Design the lifting point for a transformer cover that is craned off with the core and coils hanging beneath it. Four stand on the cover's flat top, a 6 mm steel plate, each 112 mm from the long centre line and 370 mm from the cross centre line. The crane hook hangs over the middle, about 700 mm above them.

Slings seldom share a load evenly, so reckon that two of the four carry everything: 3.7 kN upward on each, plus the sideways pull of the leaning sling. The shackles have 22 mm pins and 32 mm jaws, and must swing freely above the plate. The cover lives outdoors. Yearly need: 2400.

The sling leans mostly along the cover, so I stand a flat plate in that direction, where it is stiffest. It is laser-cut from 10 mm S235, 65 wide and 72 high, to be welded along its foot.

The eye is 28 mm, which lets a 22 mm pin enter easily, and its centre is 41 mm up, so the shackle's ends clear the cover. Above the eye 17 mm of metal remain.

The pull acts at the top of the eye, 55 mm up. Sideways it is 3700 x 112 / 700 = 590 N, which bends the foot across its thin direction with 30 MPa. The pull along the plate adds 15 MPa and the direct load 6. About 51 MPa is low for this steel, and leaves room for a jerk. The top corners are cut off by 10 mm.

CAD program (CadQuery, mm):

```python
"""Cover lug."""

import cadquery as cq

LUG_W = 65
LUG_H = 72
LUG_T = 10
LUG_EYE = 28
LUG_EYE_Z = 41
LUG_CORNER = 10


def lifting_lug(width, height, eye_z):
    return (
        cq.Workplane("XY")
        .box(LUG_T, width, height, centered=(True, True, False))
        .edges("|X and >Z")
        .edges("<Y or >Y")
        .chamfer(LUG_CORNER)
        .cut(
            cq.Workplane("YZ")
            .center(0, eye_z)
            .circle(LUG_EYE / 2)
            .extrude(LUG_T, both=True)
        )
    )


result = lifting_lug(LUG_W, LUG_H, LUG_EYE_Z)
```
